- Job: bottom of a sump that holds 20 L of ferric chloride (1.38 kg/L) at up to 40 °C, about 170 mm deep. Mains electrics lie directly below, so it must not leak.
- Datum: x from the cabinet's left face, y from its front face. The floor's upper face is level.
- Walls, all PVC: inner faces at x 10 and 329, y 8 and 390. The left, front and rear walls can take an edge 2 mm deep; the right wall is met flat.
- Supports below: partitions at y 83–91 and y 280–285. The electrics lie in front of the rear one.
- Suction elbow, 33 mm outside, enters from above at x 233, y 367.
- Drain pipe, 22 mm outside, ends flush with the upper face at x 134, y 320.
- A heater holder stands on the floor.
- Quantity: 60 a year.

Twenty litres of ferric chloride over live wiring make tightness the main demand; the load is small. Rigid PVC resists the etchant at 40 °C and can be welded to the PVC walls all round. A router cuts the outline and both holes from sheet.

At 10 mm thick the floor is strong enough without ribs. The bath presses with 0.0023 MPa, and the widest span between partitions is 280 − 91 = 189 mm. So 0.0023 × 189² / 8, divided by 10² / 6, gives 0.6 MPa.

The plate measures 321 × 386 mm. That lets three edges enter their walls by 2 mm, which sets the floor's height before welding, while the fourth butts against the right wall.

Its only openings are 33 mm for the elbow and 22 mm for the drain, cut to the pipes' outside so that each can be welded in. Both lie behind the rear partition, the nearer by 24 mm, so a leak at either seam does not fall into the electrics.

CAD program (FreeCAD, mm):

```python
"""Sump floor."""

import FreeCAD as App
import Part
from FreeCAD import Vector

WALL = 10
PANE = 8
HOUSED = 2
GAP = 1  # between the ends of neighbouring pipe fittings
WIDTH = 600
DEPTH = 400
REAR_Y, RIGHT_X = DEPTH - WALL, WIDTH - WALL
HOUSED_Y0 = PANE - HOUSED
HOUSED_Y = REAR_Y + HOUSED
CHAMBER_X0, CHAMBER_L = 128, 278
CHAMBER_X1 = CHAMBER_X0 + CHAMBER_L
BASE_Z, SUMP_Z, RINSE_Z = 50, 228, 420  # tops of the floors
SUMP_X = 329
FLOOR_X = {BASE_Z: (WALL - HOUSED, RIGHT_X + HOUSED), SUMP_Z: (WALL - HOUSED, SUMP_X), RINSE_Z: (CHAMBER_X1 - HOUSED, RIGHT_X + HOUSED)}
P16, P20 = (22, 16, 29, 13, 30), (26, 20, 33, 15, 35)
E16 = P16[3]
SHORT_SOCKET = 22
UNION_L = 60
VALVE_L = 76
NIPPLE = 2 * SHORT_SOCKET + GAP
VALVE_NIPPLE = SHORT_SOCKET + P16[4] + GAP
UNION_STOP = UNION_L / 2 - SHORT_SOCKET
VALVE_STOP = VALVE_L / 2 - SHORT_SOCKET
VALVE_PITCH = E16 + VALVE_NIPPLE + VALVE_STOP
STRAINER_X = 233
SUCTION_Y = 367
DRAIN_Y = 320
DRAIN_UNION_X = -17
DRAIN_VALVE_X = DRAIN_UNION_X + UNION_STOP + NIPPLE + VALVE_STOP
DRAIN_X = DRAIN_VALVE_X + VALVE_PITCH

x0, x1 = FLOOR_X[SUMP_Z]
floor = Part.makeBox(x1 - x0, HOUSED_Y - HOUSED_Y0, WALL, Vector(x0, HOUSED_Y0, 0))
floor = floor.cut(Part.makeCylinder(P20[2] / 2, WALL, Vector(STRAINER_X, SUCTION_Y, 0)))  # the suction elbow is welded in
floor = floor.cut(Part.makeCylinder(P16[0] / 2, WALL, Vector(DRAIN_X, DRAIN_Y, 0)))

result = floor
Part.show(result)
```
